A quadcopter's body is two 2 mm plates held 40 mm apart by pillars. Each of its four sides needs a wall to keep grass and dust off the wiring; no flight load is counted on it. Both plates have two slots for it, 1.8 mm wide with a straight length of 7.8 mm, centred 49 mm either side of the wall's middle. The slots' centreline lies 124 mm from the body's centre. At each end stands a hinge bracket, whose flank runs parallel to the body's diagonal and 15 mm from it. The wall should go in and out without screws of its own. Yearly need: 1,200.

Since the plates are screwed together anyway, they can trap the wall: two tabs above and two below stand in the slots, and no fastener is needed. It is routed from 1.5 mm phenolic laminate, which leaves 0.3 mm of play in the slots.

The tabs are 7.5 mm wide and 2 mm high, so they end flush with the outer faces of the plates. A router cannot cut a sharp inside corner, and a rounded one would hold the wall off the plate. Each tab therefore has a relief of 1 mm radius on both sides of its root, and the long edges seat flat.

The wall is 203.6 mm long. Its ends stop about 0.2 mm short of the bracket flanks, which all but closes the corner. The tabs can slide about 0.6 mm either way in the round-ended slots, so an end may come to touch its flank; with no load on the wall, that does no harm. It is symmetrical, so it can't go in the wrong way round.

CAD program (build123d, mm):

```python
"""Side wall, drawn lying flat: X runs along it, Y is up in the body, and the origin is in the middle of one face."""

from build123d import *

def pair(x, y):
    return [(x, y), (-x, y)]


def four(x, y):
    return [(x, y), (-x, y), (-x, -y), (x, -y)]


PLATE = 2
BAY_PLATE = 1.5
BODY_GAP = 40
WALL_HALF = 101.8
TAB_X = 49
TAB = 7.5


def side_wall_sketch():
    with BuildSketch() as wall:
        Rectangle(2 * WALL_HALF, BODY_GAP)
        with Locations(pair(TAB_X, 0)):
            Rectangle(TAB, BODY_GAP + 2 * PLATE)
        with Locations([spot for side in (1, -1) for spot in four(TAB_X + side * (TAB / 2 + 1), BODY_GAP / 2)]):
            Circle(1, mode=Mode.SUBTRACT)  # relief at the root of each tab
    return wall.sketch


with BuildPart() as wall:
    extrude(side_wall_sketch(), BAY_PLATE)

result = wall.part
```
